- Four of these hold a robot's middle deck above its castors, so that weight goes straight down to the wheels.
- Datum: top face of the steel castor support, z = 0. The support is 3 mm thick, with a 9 mm hole on the pillar's axis.
- The deck's underside is at z = 82. The deck is 4 mm thick, also with a 9 mm hole.
- Both holes are meant for M8 x 16 screws, driven from outside.
- A screw head of 5.7 mm radius lies 17 mm from the axis on the support.
- Load: for a moment one pillar may take the whole loaded robot, 490 N.
- Indoors; floors are mopped below. 400 a year.

This is a spacer with a thread at each end, so it is turned from round bar: cut, faced to 82 mm and tapped. Only the length needs care, because four pillars set the deck level.

A diameter of 16 mm leaves 4 mm of metal round an M8 thread and 3.3 mm to the nearby screw head. The smallest loaded area is the seat at each end, a ring from the neighbour's 9 mm hole out to 15 mm, where the chamfer starts: 490 N / 113 mm² = 4.3 MPa. Strength therefore doesn't ask for steel, and aluminium 6061-T6 saves weight and taps easily. Anodising protects it from damp.

The screws reach 13 mm into the lower end and 12 mm into the upper one. Threads 16 mm deep keep them from bottoming. Both rims have a 0.5 mm chamfer, so no burr lifts the pillar off its seat.

CAD program (FreeCAD, mm):

```python
"""Lower pillar. Stands on the castor bridge or on a castor bracket, so that the load goes straight to the castor."""

import FreeCAD as App
import Part
from FreeCAD import Vector

BOTTOM_Z = 22
BOTTOM_T = 3
DECK_T = 4
PILLAR_D = 16
PILLAR_THREAD = 16
DRIVE_BAY_H = 130
FLOOR = BOTTOM_Z + BOTTOM_T  # upper face of the robot's bottom plate; MIDDLE is that of the middle deck
MIDDLE = FLOOR + DRIVE_BAY_H + DECK_T
BRACKET_T = 3
BRIDGE_H = 45
BRIDGE_TOP = FLOOR + BRIDGE_H + BRACKET_T
d = PILLAR_D
length = MIDDLE - DECK_T - BRIDGE_TOP
thread = 8
depth = PILLAR_THREAD

bar = Part.makeCylinder(d / 2, length)
bar = bar.makeChamfer(0.5, [e for e in bar.Edges if isinstance(e.Curve, Part.Circle)])
for z in (0, length):
    bar = bar.cut(Part.makeCylinder(thread / 2, 2 * depth, Vector(0, 0, z - depth)))

result = bar
Part.show(result)
```
